Please design the finger grip for a small steel regulating screw on a juicer. Heights are from the top face of the boss that the screw enters.

The grip is formed directly on the screw's upper end. From below, that end has a 10 mm neck up to −9 mm, a cone to 6.5 mm diameter at −6, then a knurled tail to +1.5. A groove of 5.3 mm diameter runs round the tail from −2.4 to −0.4. The boss is 16.4 mm across, with a 12.4 mm bore. The grip must land on the boss to stop the screw in its shut position. Inside the bore it must back the upper side of an O-ring at −9, without touching the bore.

Wet fingers turn it with up to 1 N m while the machine runs. It meets fruit juice and washing water. 100,000 a year.

Moulding acetal round the tail makes grip and joint in one step, with no gap for juice between separate parts. At 1 N m the knurl, 3.6 mm long, carries 1,000 / 3.25 = 308 N on 73 mm², or about 4 MPa. The plastic in the groove stops the knob from pulling off.

A round head, 16.8 mm across and 3.6 mm thick, covers the boss and lands on it. On top stands an S-shaped blade, 10.5 mm high, about 2.5 mm thick and 15.6 mm across. A blade gives wet fingers two faces to push on, at least 64 N each way at full torque. Its sides have 1° of draft.

Below the head, a plain 12.1 mm sleeve runs down to −9 and backs the O-ring, with 0.15 mm of clearance all round in the bore. The mould shuts on the steel neck there, so no plastic reaches the ring's seat.

CAD program (CadQuery, mm):

```python
"""Screw knob."""

import cadquery as cq

RING_BORE = 10
HEAD_D, HEAD_T = 16.8, 3.6
BLADE_H, BLADE_T, BLADE_R, BLADE_SWING, BLADE_TURN = 10.5, 2.4, 7.8, 1.1, 35
SLEEVE_D, SLEEVE_L = 12.1, 9  # its end backs the seal
TAIL_D, TAIL_Z0, TAIL_Z1, TAIL_EDGE = 6.5, -6, 1.5, 0.8  # knurled, inside the knob
ANCHOR_D, ANCHOR_Z0, ANCHOR_Z1 = 5.3, -2.4, -0.4  # groove in the tail


def revolved(points):
    """A solid turned about Z from (radius, z) points."""
    return cq.Workplane("XZ").polyline(points).close().revolve(360, (0, 0, 0), (0, 1, 0))


def knob_head():
    top, reach = HEAD_T + BLADE_H, BLADE_R + 0.5
    # S-shaped finger blade with round shoulders
    blade = (
        cq.Workplane("XY", origin=(0, 0, HEAD_T))
        .transformed(rotate=(0, 0, BLADE_TURN))
        .moveTo(0, -reach)
        .threePointArc((-BLADE_SWING, -reach / 2), (0, 0))
        .threePointArc((BLADE_SWING, reach / 2), (0, reach))
        .offset2D(BLADE_T / 2 + 0.1)
        .extrude(BLADE_H + 1, taper=1)
    )
    shoulders = (
        revolved([(0, HEAD_T), (BLADE_R, HEAD_T), (BLADE_R - 0.4, top), (0, top)])
        .faces(">Z").edges().fillet(2.5)
    )
    head = (
        revolved([(0, 0), (HEAD_D / 2, 0), (HEAD_D / 2 - 0.1, HEAD_T), (0, HEAD_T)])
        .faces(">Z").edges().fillet(0.4)
    )
    return head.union(blade.intersect(shoulders))


def knob_sleeve():
    return cq.Workplane("XY").circle(SLEEVE_D / 2).extrude(-SLEEVE_L)


def screw_tail():
    """The end of the screw inside the knob, with its anchor groove."""
    neck, tail, anchor = RING_BORE / 2, TAIL_D / 2, ANCHOR_D / 2
    return revolved([
        (0, -SLEEVE_L), (neck, -SLEEVE_L), (tail, TAIL_Z0),
        (tail, ANCHOR_Z0), (anchor, ANCHOR_Z0), (anchor, ANCHOR_Z1), (tail, ANCHOR_Z1),
        (tail, TAIL_Z1 - TAIL_EDGE), (tail - TAIL_EDGE, TAIL_Z1), (0, TAIL_Z1),
    ])


result = knob_head().union(knob_sleeve()).cut(screw_tail())
```
